An optical read head must travel with a table's saddle and stay 0.5 mm from a tape on the fixed body's rear face. Take that face as zero for distances outward. The saddle's wing overhangs from 2 to 14 mm, and M4 screws come down through it at 8 mm out, 38 mm to each side of centre. The head's top face lies 8 mm below the wing, with M3 threads at 9 mm out and 9 mm to each side. A small cable chain ends at the same level, with two M3 fixings 35 mm out and 7 mm to each side of centre, and pulls with up to 5 N. The body's wall reaches to 3 mm below the wing, so nothing may touch it. We build 12 a year.

Head and chain both hang 8 mm below the wing, so one flat plate 8 mm thick joins all three without spacers. It is 90 × 45.5 mm, milled from 6061-T6, and starts 1.5 mm outside the body's wall.

The head's screws lie directly under the wing. They go in from above before the plate is fitted, and counterbores sink their heads so that the plate still lies flat against the saddle. The saddle's own screws also come from above, so the plate carries M4 threads right through.

The chain must not disturb the gap. Its 5 N acts midway between its fixings, 27 mm beyond the screw line, and on a section 90 × 8 mm that bends the plate by about 0.1 µm. The gap itself is set with a gauge, within the play of the screws' clearance holes.

The model, in build123d:

```python
"""Read bracket. The body's rear face lies at y = 67, with +y outward, and the wing's underside at z = 51."""

from functools import cache
from build123d import *

CLEAR = {3: 3.4, 4: 4.5, 5: 5.5, 6: 6.6, 8: 9, 10: 11}
SINK = {3: (6.5, 3.4), 4: (8, 4.4), 5: (10, 5.4), 6: (11, 6.4), 8: (15, 8.6), 10: (18, 10.6)}
BLOCKS = {15: (34, 24, 58, 26, 26), 20: (44, 30, 78, 32, 36)}
Y_SOLE_T = 12
Y_BED_T = 20
Y_BED_Z = Y_SOLE_T + Y_BED_T
Y_BEAM_H = 25
TRAY_T = 2
TRAY_Z = 18
Y_SADDLE_T = 12
CHAIN_H = 15
CHAIN_RUN = 200
CHAIN_END_L = 30
CHAIN_HOLES = 14
CHAIN_PAD = (25, 8)
CARRIER_Z = Y_BED_Z + Y_BEAM_H + BLOCKS[20][1] + Y_SADDLE_T
CHAIN_R = (CARRIER_Z - CHAIN_PAD[1] - TRAY_Z - TRAY_T - CHAIN_H) / 2
X_W = 134
X_SEAT_Z = 27
X_SADDLE_W = 162
X_SADDLE_Z = X_SEAT_Z + BLOCKS[15][1]
X_WING = 12
TAPE_T = 0.5
READ_GAP = 0.5
READ_FACE = 8
READ_HOLES = 18
BRACKET_L, BRACKET_T, BRACKET_Y, BRACKET_SCREW_X = 90, 8, (68.5, 114), 38
X_CHAIN, X_CHAIN_Y = (22, 11, 10, 18, 220), 102  # for the read head's lead: width, window, height, radius, run
UP = Rot(0, 0, 0)
QUARTER = Rot(0, 0, 90)
TILT = Rot(0, 180, 0)


def pm(half, middle=0):
    return middle - half, middle + half


def spots(way, xs=0, ys=0, zs=0):
    """A grid of places whose z axes point out of the face."""
    xs, ys, zs = (v if isinstance(v, (list, tuple)) else [v] for v in (xs, ys, zs))
    return [Pos(x, y, z) * way for x in xs for y in ys for z in zs]


def on(frames, places, lift=0):
    """The places of a pattern on each frame, lifted along their own axes."""
    frames = frames if isinstance(frames, list) else [frames]
    return [frame * place * Pos(0, 0, lift) for frame in frames for place in places]


def block(x, y, z, mode=Mode.ADD):
    with Locations((sum(x) / 2, sum(y) / 2, sum(z) / 2)):
        Box(abs(x[1] - x[0]), abs(y[1] - y[0]), abs(z[1] - z[0]), mode=mode)


def drill(places, d, depth):
    with Locations(*places):
        Hole(d / 2, depth)


def counterbore(places, m, depth):
    with Locations(*places):
        CounterBoreHole(CLEAR[m] / 2, SINK[m][0] / 2, SINK[m][1], depth)


CHAIN_SCREWS = spots(UP, 0, pm(CHAIN_HOLES / 2))


def chain_ends(height=CHAIN_H, radius=CHAIN_R, run=CHAIN_RUN):
    """The fixing faces of a chain's moving and fixed brackets."""
    return [turn * Pos(0, run + CHAIN_END_L / 2, radius + height / 2) for turn in (UP, TILT)]


WING_Y = (X_SADDLE_W - X_WING) / 2
READ_THREADS = spots(UP, pm(READ_HOLES / 2))
BRACKET_Z = X_SADDLE_Z - BRACKET_T
BRACKET_SCREWS = spots(UP, pm(BRACKET_SCREW_X), WING_Y)
X_HEAD = Pos(0, X_W / 2 + TAPE_T + READ_GAP + READ_FACE, BRACKET_Z)
X_CHAIN_AT = Pos(X_CHAIN[4] + CHAIN_END_L / 2, X_CHAIN_Y, BRACKET_Z - X_CHAIN[2] / 2 - X_CHAIN[3]) * QUARTER
X_MOVING_SCREWS, X_FIXED_SCREWS = (on(X_CHAIN_AT * end, CHAIN_SCREWS) for end in chain_ends(*X_CHAIN[2:]))


@cache
def make_read_bracket():
    with BuildPart() as bracket:
        block(pm(BRACKET_L / 2), BRACKET_Y, (BRACKET_Z, X_SADDLE_Z))
        drill(on(Pos(0, 0, X_SADDLE_Z), BRACKET_SCREWS), 4, BRACKET_T)
        counterbore(on(UP, on(X_HEAD, READ_THREADS) + X_MOVING_SCREWS, BRACKET_T), 3, BRACKET_T)
    return bracket.part


result = make_read_bracket()
```
